- One of two opposed hand screws that turn a telescope mount's head in azimuth by pushing on a fixed post.
- Distances from the mount's mid-plane: the post's side is at 6 mm. The screw runs in an M6 thread through a cheek from 15 to 25 mm.
- From the middle setting it goes in by 6.8 mm and is backed off by 7.8 mm.
- The screw's axis lies 11.5 mm above a fixed disc of 50 mm radius and 39 mm from the disc's centre. The turning plate between them reaches 27 mm from the mid-plane here.
- Push: up to 125 N, from greased friction.
- Turned by fingers, often gloved, in dew. 800 a year.

With the post at 6 mm and the cheek's outer face at 25, the thread needs 19 mm plus the travel. I make it 30 mm long, so 4 mm still shows outside the cheek when the screw is fully in.

A 9 mm neck, 13 mm long, carries the head out to 49 mm from the mid-plane. Even fully in, the head stays 42 mm out, where fingers can reach it. The head is 18.5 mm across and 5 mm thick, and its rim stays 2.25 mm above the level of the fixed disc.

Pushing 125 N takes about 0.11 N m with thread and tip friction, or 12 N at the head's rim, which is easy in gloves. The screw is turned in one piece from 303 stainless bar, because wet hands and dew would soon mark plain steel, and the head is knurled. Both ends are chamfered.

CAD program (FreeCAD, mm):

```python
"""Thumb screw. The thread meets the neck on z = 0, 36 mm from the mount's mid-plane at the middle setting; +z points outward, to the head."""

import FreeCAD as App
import Part
from FreeCAD import Vector

EDGE = 0.5
THUMB = (6, 30, 9, 13, 18.5, 5)  # thread and its length, neck and its length, head and its length


def knurled_screw(d, length, neck_d, neck_l, head_d, head_l):
    thread = Part.makeCylinder(d / 2, length, Vector(0, 0, -length))
    tip = [e for e in thread.Edges if e.BoundBox.ZMax < -length / 2]
    thread = thread.makeChamfer(EDGE, tip)
    neck = Part.makeCylinder(neck_d / 2, neck_l)
    head = Part.makeCylinder(head_d / 2, head_l, Vector(0, 0, neck_l))
    rims = [e for e in head.Edges if isinstance(e.Curve, Part.Circle)]
    head = head.makeChamfer(EDGE, rims)
    return thread.fuse(neck).fuse(head).removeSplitter()


result = knurled_screw(*THUMB)
Part.show(result)
```
